Sixteen magnet tiles are glued round a motor's rotor core in two rows of eight, and nothing else tells the assembler where each one goes. This part must set their places and stay in the rotor.

Datum: the core's mid-plane and axis. The core is 85 mm across. Each tile covers 37° and is 35 mm long and 4 mm thick, with its inside at radius 42.5. Tiles in a row are 45° apart. The rear row is turned 2.5° against the front row, to within about a quarter of a degree. The seat for both rows is 72.5 mm long between two end rings. A band is later wound tightly over the tiles at radius 46.5, and nothing may press on it from below.

The tiles are unmagnetised when fitted, so only hand force acts. Later the rotor turns at 2000 rpm at up to 100 °C. It must not conduct. 3,000 a year.

A ring between the rows, with fingers reaching into the gaps, sets pitch and skew at once. Each tile is pushed against the ring between two fingers.

- The tiles use 70 of the 72.5 mm, so the ring is 2 mm thick and 0.5 is left for their tolerance.
- Neighbouring tiles leave 8°, which is 5.94 mm at radius 42.6. Fingers 5.8 wide at the root leave 0.07 a side there, or 0.1°.
- The rear fingers stand 2.5° on from the front ones.
- Fingers 10 mm long guide a tile squarely without filling the whole gap.
- The wall is 2.2 mm from radius 42.6, so it ends at 44.8, 1.7 below the band.

PBT-GF30 does not conduct, keeps its size at 100 °C and moulds well in thin walls. The two-plate mould parts in the middle of the ring, and the fingers draw out both ways with 0.8° of draft.

CAD program (build123d, mm):

```python
"""Magnet spacer. Each tile is pushed against the ring between two fingers; the rear fingers stand on by the skew."""

from build123d import *

POLES = 8
MAGNET_ARC = 37
SKEW = 2.5
SPACER_T, SPACER_WALL, FINGER_L, FINGER_W = 2, 2.2, 10, 5.8  # ring between the rows, whose fingers set pole pitch and skew
CORE_D = 85
SPACER_R = CORE_D / 2 + 0.1

with BuildPart() as spacer:
    with BuildSketch() as ring:
        Circle(SPACER_R + SPACER_WALL)
        Circle(SPACER_R, mode=Mode.SUBTRACT)
    extrude(amount=SPACER_T / 2, both=True)
    for way, skew in ((-1, 0), (1, SKEW)):
        with BuildSketch(Plane.XY.offset(way * SPACER_T / 2)):
            with PolarLocations(SPACER_R, POLES, start_angle=(MAGNET_ARC + 360 / POLES) / 2 + skew):
                Rectangle(3 * SPACER_WALL, FINGER_W)
            add(ring.sketch, mode=Mode.INTERSECT)
        extrude(amount=way * FINGER_L, taper=0.8)

result = spacer.part
```
